I need the strip that finishes the stern of a load deck. It has three jobs: lashing points along the edge, a low fence for the load, and holding the plastic hull's flange up against the deck's gasket.

Datum is the middle of the deck's edge bar, on its outer face, which is 922 mm long. The bar has M6 threads at ±74, ±255 and ±438 mm, on the datum's height. The load surface is 20.5 mm above. The hull's flange has its underside 19 mm below, and its edge 5 mm inside the bar's face; it must stay free to grow outward in the sun. A tail lamp sits outside at the middle, with M6 bolts from behind at ±22 and a 5 mm cable between them. Lashing hooks are of 10 mm wire and pull 500 N each. Thirty a year, outdoors.

One bent strip can do all three jobs. I cut it by laser from 3 mm 5052-H32, which bends without cracking and stands the weather, fold it once to a 4 mm inside radius, and powder coat it.

The upright is 60 mm high and ends 17.5 mm above the load surface, enough to stop a crate from sliding off. The lip turns inward at the bottom with its top face 19 mm below the datum, so the height of the screw holes above it sets the gasket's squeeze. It reaches 17 mm in from the bar's face, 12 mm under the flange, and no screw passes through the plastic. After 1 mm of growth the flange's edge meets the bend, and rides up it into the soft gasket.

Twelve 16 mm lashing holes at 73 mm pitch lie 25 mm above the screws. The load surface hides their lowest 3.5 mm, and 12.5 mm stays open for the hook. Above each hole 5 mm of metal remains: 500 N bends this 16 mm bridge with 1 N m, which is 80 MPa on its 5 × 3 mm section. The lamp gets two 6.6 mm holes and one of 8 mm.

The model, in CadQuery:

```python
"""Stern rim. x runs along the bar, y is up and z outward. The screws lie on y = 0; the origin is in the middle of the sheet, so the bar's outer face is at z = -1.5."""

import cadquery as cq

CLEAR = {3: 3.4, 4: 4.5, 5: 5.5, 6: 6.6, 8: 9, 10: 11, 12: 13}  # ISO 273
TUB_WALL = 5
FLANGE_Z = 691
GASKET_T = 4
BAR = 20
BAR_Z = FLANGE_Z + TUB_WALL + GASKET_T + BAR / 2
RIM_T, LASHING_Z, LASHING_D, LASHING_PITCH = 3, 735, 16, 73
RIM_Z = (FLANGE_Z - RIM_T, 748)
RIM_LIP = 20
RIM_BEND = 4
LASHINGS = [LASHING_PITCH * (k - 5.5) for k in range(12)]
SCREWS = (-438, -255, -74, 74, 255, 438)
LAMP_SCREW = 22
LAMP_LEAD = 8

start, end = -461, 461
low, high = [z - BAR_Z for z in RIM_Z]
outer = RIM_BEND + RIM_T

strip = (
    cq.Workplane("YZ", origin=(start, 0, 0))
    .moveTo(high, RIM_T / 2)
    .lineTo(low + outer, RIM_T / 2)
    .tangentArcPoint((low, RIM_T / 2 - outer), relative=False)
    .lineTo(low, RIM_T / 2 - RIM_LIP)
    .lineTo(low + RIM_T, RIM_T / 2 - RIM_LIP)
    .lineTo(low + RIM_T, RIM_T / 2 - outer)
    .tangentArcPoint((low + outer, -RIM_T / 2), relative=False)
    .lineTo(high, -RIM_T / 2)
    .close()
    .extrude(end - start)
)

result = (
    strip.faces(">Z")
    .workplane(origin=(0, 0, 0))
    .pushPoints([(x, LASHING_Z - BAR_Z) for x in LASHINGS])
    .hole(LASHING_D)
    .pushPoints([(x, 0) for x in (*SCREWS, -LAMP_SCREW, LAMP_SCREW)])
    .hole(CLEAR[6])
    .pushPoints([(0, 0)])
    .hole(LAMP_LEAD)
)
```
